One seal per piston has to hold air from both sides, 2 to 7 bar, in a polished 16 mm steel bore at up to 500 mm/s. It sits on an 11.5 mm diameter, in a seat 1.7 mm wide between two flat walls, and enters the tube through a 16.6 mm lead-in. Friction matters because two such pistons share 201 N of thrust; the air is filtered, the grease has to last, it gets up to 60 °C, and 2,400 are needed a year.

Pressure comes from both sides, so the section is symmetrical: one round bead of 1.4 mm runs on the bore and another sits on the piston. Between them the web is only 1 mm thick, which leaves a groove in each side to hold grease.

Free, the section is 2.5 mm high in a space of 2.25, a squeeze of 10%. That is light, to keep friction down. The ring is stretched 0.1 mm onto its seat and then measures 16.5 mm outside, so it enters the 16.6 mm lead-in without being cut. In the 1.7 mm seat the beads have 0.3 mm of room.

Nitrile suits greased air at 60 °C. The ring is compression moulded, with the parting line beside the crowns of the beads, so that no flash lies on a sealing line.

CAD program (build123d, mm):

```python
"""Piston seal. A two-way seal: two beads with a grease groove in each side between them."""

from build123d import *

BORE = 16
SEAL_ROOT = 11.5
SEAL_BEAD, SEAL_WAIST, SEAL_SQUEEZE, SEAL_STRETCH = 1.4, 1, 0.2, 0.05  # 16.5 across on its seat

inner, outer = SEAL_ROOT / 2 - SEAL_STRETCH + SEAL_BEAD / 2, BORE / 2 + SEAL_SQUEEZE - SEAL_BEAD / 2
with BuildPart() as seal:
    with BuildSketch(Plane.XZ):
        with Locations((inner, 0), (outer, 0)):
            Circle(SEAL_BEAD / 2)
        with Locations(((inner + outer) / 2, 0)):
            Rectangle(outer - inner, SEAL_WAIST)
    revolve(axis=Axis.Z)

result = seal.part
```
